- Carries a cart's control gear upright in its front bay.
- Datum: deck surface, mounting face, and the plate's middle. Positive x points to the cart's centre.
- Deck: M8 threads at x = 10 and -80, 30 mm behind the face.
- On the face: two top-hat rails, 200 long, with M5 screws 170 apart, at 85 and 215 up. With their gear they weigh about 3 kg.
- Behind it, an isolator at (25, 345): its 38 mm knob comes through to the front, for a hand that reaches in from above, with M5 screws 56 apart.
- Behind it, a battery guard at (-50, 355), with M5 screws 36 apart.
- Four cables, 4 to 7 mm thick, arrive from behind at (-70, 290), in a bundle about 15 by 23.
- Room: x from -110 to 120, and 400 up.
- The cart brakes and jolts; indoor air.
- 60 a year.

Gear is mounted on both sides and the deck is the only support, so the plate is an angle: a 210 x 390 upright on a 45 mm foot that points to the rear. Two M8 screws hold the foot.

It is 5 mm S235, laser cut and bent once. That thickness lets the rails' M5 screws thread straight into the plate with six turns, so nobody has to hold nuts behind it. It also keeps the tall upright stiff on its short foot.

The isolator and the guard have their own threads and sit behind, so they get 5.5 mm clearance holes, and the knob a 40 mm one. They take the top of the plate, above the rails, where a hand coming from above reaches the knob first.

A 50 x 40 window with 14 mm corners passes the cables and takes a clip-on rubber edging.

The model, in CadQuery:

```python
"""Control plate."""

import cadquery as cq

CABLE_WINDOW = (50, 40, 14)
GEAR_PLATE = (210, 390, 5)
GEAR_PLATE_FOOT = 45
WINDOW_AT = (70, 290)  # in line with the cables, once mirrored
FOOT_SCREWS = [(x, 30) for x in (-10, 80)]
ISOLATOR_AT, ISOLATOR_HOLE, ISOLATOR_SCREWS = (25, 345), 40, 56  # near the top, for a hand from above
GUARD_AT = (-50, 355)
GUARD_SCREWS = 36
DIN_SCREWS = 170
DIN_ROWS = (85, 215)
CLEAR = {3: 3.4, 4: 4.5, 5: 5.5, 6: 6.6, 8: 9, 10: 11}
SIDES = (-1, 1)


def gear_plate(side, points):
    """Its face is y = 0; the foot points to the rear. A side of -1 mirrors the foot screws and the window in x."""
    width, height, t = GEAR_PLATE
    length, breadth, radius = CABLE_WINDOW
    window = cq.Sketch().rect(length, breadth).vertices().fillet(radius)
    return (
        cq.Workplane("YZ")
        .moveTo(0, height)
        .lineTo(0, 2 * t)
        .tangentArcPoint((2 * t, -2 * t))
        .lineTo(GEAR_PLATE_FOOT, 0)
        .lineTo(GEAR_PLATE_FOOT, t)
        .lineTo(2 * t, t)
        .tangentArcPoint((-t, t))
        .lineTo(t, height)
        .close()
        .extrude(width / 2, both=True)
        .copyWorkplane(cq.Workplane("XY", origin=(0, 0, t)))
        .pushPoints([(side * x, y) for x, y in FOOT_SCREWS])
        .hole(CLEAR[8], t)
        .copyWorkplane(cq.Workplane("XZ"))
        .pushPoints(points)
        .hole(5, t)
        .copyWorkplane(cq.Workplane("XZ"))
        .center(side * WINDOW_AT[0], WINDOW_AT[1])
        .placeSketch(window)
        .cutBlind(-t)
    )


def din_screws():
    return [(s * DIN_SCREWS / 2, z) for z in DIN_ROWS for s in SIDES]


thickness = GEAR_PLATE[2]
screws = [
    (x + s * apart / 2, z)
    for (x, z), apart in ((ISOLATOR_AT, ISOLATOR_SCREWS), (GUARD_AT, GUARD_SCREWS))
    for s in SIDES
]

result = (
    gear_plate(-1, din_screws())
    .copyWorkplane(cq.Workplane("XZ"))
    .pushPoints([ISOLATOR_AT])
    .hole(ISOLATOR_HOLE, thickness)
    .copyWorkplane(cq.Workplane("XZ"))
    .pushPoints(screws)
    .hole(CLEAR[5], thickness)
)
```
